- 6,000 a year, two in each wall cabinet.
- It carries one long edge of a removable steel inner cover, about 5 kg, that keeps people off live parts.
- Datum: inner face of the cabinet's side wall, at mid-height. The cover's rear face is the reference plane.
- The cover lies flat on this part. Its M6 screws are 40.5 from the wall, at heights -440, 0 and 440.
- A 6 mm peg, on which the cover hangs, stands 40.5 from the wall at height 220.
- Behind the plane, wires run to breakers whose ends are 134 from the wall; keep at least 70 of that free.
- The cabinet's end walls are at heights ±548.
- Load: a 100 N push on the cover near one screw.
- Indoors; the cabinet is coated after welding.

The cover needs a long, flat ledge at one depth, and the side wall is the only support. A plain angle does it: 1.5 mm DC01, laser-cut, folded once, spot-welded to the wall by its 25 mm leg and coated with the case.

The ledge is 55 wide. That leaves 10 mm of metal outside the 8.75 mm holes, which take M6 clinch nuts, and 79 mm for the wires. At 1030 long it runs 75 mm past the end screws and stays 33 mm clear of the end walls.

If about 100 mm of ledge shares a 100 N push at a screw, the stress is 100 x 40.5 / 37.5 mm³ = 108 MPa, below yield. The peg is welded on, so its place needs no hole.

The part in build123d (millimetres):

```python
"""Side rail. The origin is on the wall's inner face at mid-height, in the plane of the cover's rear face; x points to the wall, y up and z toward the cover."""

from build123d import *

W = 580
T, R = 1.5, 1.5  # sheet, inside bend radius
ESC_SCREWS = (496, 440)
SIDE_RAIL = (55, 25, 1030)
CLINCH_M6 = 8.75


def grid(pitch, nx=2, ny=2, at=(0, 0)):
    return [(at[0] + (i - (nx - 1) / 2) * pitch[0], at[1] + (j - (ny - 1) / 2) * pitch[1]) for i in range(nx) for j in range(ny)]


def folded(path, t=T, r=R):
    """Section of a bent sheet: the path is one face, and the metal lies to its left."""
    points = [Vector(p) for p in path]
    normals = [(b - a).normalized().rotate(Axis.Z, 90) for a, b in zip(points, points[1:])]
    pairs = list(zip(normals[:1] + normals, normals + normals[-1:]))
    others = [p + (a + b) * (t / (1 + a.dot(b))) for p, (a, b) in zip(points, pairs)]
    with BuildSketch() as section:
        Polygon(*points, *others[::-1], align=None)
        for p, q, (a, b) in list(zip(points, others, pairs))[1:-1]:
            inner, outer = (q, p) if a.cross(b).Z > 0 else (p, q)
            fillet(section.vertices().sort_by_distance(inner)[0], r)
            fillet(section.vertices().sort_by_distance(outer)[0], r + t)
    return section.sketch


def circles(*patterns):
    """A sketch of holes; each pattern is a diameter and its places."""
    with BuildSketch() as holes:
        for d, places in patterns:
            with Locations(*places):
                Circle(d / 2)
    return holes.sketch


ledge, leg, length = SIDE_RAIL
x = (ESC_SCREWS[0] - W) / 2 + T
with BuildPart() as rail:
    extrude(Plane.XZ * folded([(0, -leg), (0, 0), (-ledge, 0)]), length / 2, both=True)
    extrude(circles((CLINCH_M6, grid(ESC_SCREWS, 1, 3, at=(x, 0)))), -T, mode=Mode.SUBTRACT)

result = rail.part
```
